Two hinges carry the lid of a household robot. Each hinge pin lies in an open cradle and needs a keeper, which also stops the open lid. All sizes are from the pin's axis.

- The hinge knuckle's top is 3.2 mm above the axis. The shell offers a flat seat at 3.25 mm.
- The seat may reach 6 mm forward, 13 mm rearward and 18 mm to each side.
- Holes for 2.2 mm screws lie 6 mm behind the axis, 12.5 mm to each side. Screw heads are 1.83 mm high.
- Everything stays below 7 mm above the axis.
- The lid's curved arm, 14 mm wide, sweeps round the pin at 15.2 mm radius. When open, its flat leg lies against the keeper's underside.
- A hand pushes the open lid with 0.6 N m per hinge.
- 200,000 pieces a year.

Seat, screw heads and ceiling leave 1.92 mm for the keeper, so it is a flat plate 1.5 mm thick. It measures 15 × 32 mm and ends 10.5 mm behind the pin, well inside the arm's sweep.

The leg presses up at that rear edge with 0.6 N m / 10.5 mm = 57 N. The plate levers on its front edge, so the two screws together hold 57 × 15 / 10.5 = 82 N. Bending between them is at most 41 N × 12.5 mm = 510 N mm. Over a section of 15 × 1.5² / 6 = 5.6 mm³ that is 91 MPa. A plastic such as ABS would break; stainless steel 304 carries it and needs no plating.

The outline and both 2.5 mm holes are punched in one stroke. Tumbling removes the burrs, and the corners have 2 mm radius.

The part in FreeCAD (millimetres):

```python
"""Hinge clamp. Keeps the hinge in its cradle, and is the stop of the open lid. Its origin is in the plate's underside, midway across the hinge, 82 mm behind the pin's axis and 3.25 mm above it; +x points rearward, so the pin lies at x = -82."""

import FreeCAD as App
import Part
from FreeCAD import Vector

SMALL = dict(d=2.2, pilot=1.75, boss=4.8, clear=2.5, head=4.2, high=1.83)  # thread-forming screw 2.2
CLAMP_X0, CLAMP_X1, CLAMP_HALF, CLAMP_T, CLAMP_SCREW = -86.5, -71.5, 16, 1.5, (-76, 12.5)  # the plate over each hinge
SIDES = (-1, 1)  # left, right


def drill(shape, d, points, z0, z1):
    return shape.cut([Part.makeCylinder(d / 2, z1 - z0, Vector(x, y, z0)) for x, y in points])


CLAMP_HOLES = [(CLAMP_SCREW[0], s * CLAMP_SCREW[1]) for s in SIDES]

clamp = Part.makeBox(CLAMP_X1 - CLAMP_X0, 2 * CLAMP_HALF, CLAMP_T, Vector(CLAMP_X0, -CLAMP_HALF, 0))
upright = [e for e in clamp.Edges if e.BoundBox.ZLength > CLAMP_T / 2]
clamp = clamp.makeFillet(2, upright)
clamp = drill(clamp, SMALL["clear"], CLAMP_HOLES, 0, CLAMP_T)

result = clamp
Part.show(result)
```
